Two of these gears, with an idler between them, carry a robot's wrist drive along the side of its fork at 1,440 rpm and up to 32 N m; the joint turns 57 times slower, so their inertia counts 57² times there. Each fits a 30 mm shaft with an 8 × 7 × 22 key, between a bearing's inner ring or a 36 mm shoulder at 0 and a circlip at 27 mm, and meshes at 110 mm centres with an idler of module 2 and 55 teeth whose face lies from 13 to 27. Screw heads on a 57.5 mm radius around the shaft stand 6 mm high and a cover closes the greased room at 38; the works hobs teeth but can't grind them, and needs 3,000 gears a year.

The centre distance and the idler give 55 teeth of module 2, 114 mm over the tips. Teeth that can't be ground can't be quenched after cutting either, because they would distort. So I take 42CrMo4 already tempered to 300 HB, grind the bore and finish-hob the teeth from it.

The toothed disc is 14 mm thick, matching the idler. A hub 44 mm across and 13 mm long lifts it 7 mm clear of the screw heads and bears on the ring or shoulder. The bore is 0.02 mm under 30, for a shrink fit over the key.

Inertia is the real cost here. A solid disc of this size counts about 5 kg m² at the joint. Six 18 mm holes on a 36 mm radius take out 0.17 kg, worth 0.7 kg m² for each gear. They leave 5 mm to the hub and 7.5 mm under the tooth roots.

The part in CadQuery (millimetres):

```python
"""J5 side gear."""

import math
import cadquery as cq

HUB_SHRINK = 0.02  # taken off the bore of a hub that is shrunk onto a journal (P6); the fit alone bears three times the peak torque
LEAD = 0.5  # lead-in chamfer
KEY_W, KEY_H, KEY_SUNK = 8, 7, 4  # DIN 6885 A; sunk: depth in the shaft


def polar(r, angle):
    return (r * math.cos(math.radians(angle)), r * math.sin(math.radians(angle)))


PRESSURE_ANGLE, BACKLASH = 20, 0.07


def tooth_half_angle(module, teeth, r, backlash=BACKLASH):
    """Half an involute tooth's thickness at radius r, in degrees."""
    pressure = math.radians(PRESSURE_ANGLE)
    here = math.acos(min(1, module * teeth / 2 * math.cos(pressure) / r))
    return math.degrees((math.pi * module / 2 - backlash) / (module * teeth) + math.tan(pressure) - pressure - math.tan(here) + here)


def gear_sketch(module, teeth, z):
    pitch, step = module * teeth / 2, 360 / teeth
    radii = (pitch - 0.9 * module, pitch, pitch + module)
    root, halves = pitch - 1.25 * module, [tooth_half_angle(module, teeth, r) for r in radii]
    foot = halves[0] + math.degrees(0.24 * module / root)
    sketch = cq.Workplane("XY", origin=(0, 0, z)).moveTo(*polar(root, -foot))
    for k in range(teeth):
        rising, falling = ([polar(r, k * step + way * a) for r, a in zip(radii, halves)] for way in (-1, 1))
        sketch = (
            sketch.lineTo(*rising[0])
            .threePointArc(rising[1], rising[2])
            .threePointArc(polar(radii[2], k * step), falling[2])
            .threePointArc(falling[1], falling[0])
            .lineTo(*polar(root, k * step + foot))
        )
        if k < teeth - 1:
            sketch = sketch.lineTo(*polar(root, (k + 1) * step - foot))
    return sketch.close()


MODULE, TEETH = 2, 55
SHAFT_D = 30
HUB_R, HUB_TOP = 22, 13
HEIGHT = 27

tip = MODULE * (TEETH + 2) / 2
bore = (SHAFT_D - HUB_SHRINK) / 2

# A turned profile of (radius, height), with a lead-in on every standing edge
blank = (
    cq.Workplane("XZ")
    .polyline([
        (bore + LEAD, 0),
        (HUB_R - LEAD, 0),
        (HUB_R, LEAD),
        (HUB_R, HUB_TOP),
        (tip - LEAD, HUB_TOP),
        (tip, HUB_TOP + LEAD),
        (tip, HEIGHT - LEAD),
        (tip - LEAD, HEIGHT),
        (bore + LEAD, HEIGHT),
        (bore, HEIGHT - LEAD),
        (bore, LEAD),
    ])
    .close()
    .revolve(360, (0, 0, 0), (0, 1, 0))
)

keyway_top = SHAFT_D / 2 + KEY_H - KEY_SUNK + 0.3
keyway = cq.Workplane("XY").box(keyway_top, KEY_W, HEIGHT, centered=(False, True, False))

holes = (
    cq.Workplane("XY", origin=(0, 0, HEIGHT))
    .polarArray(36, 30, 360, 6)
    .circle(18 / 2)
    .extrude(-15)
)

teeth = gear_sketch(MODULE, TEETH, -1).extrude(HEIGHT + 2)

result = blank.cut(keyway).cut(holes).intersect(teeth)
```
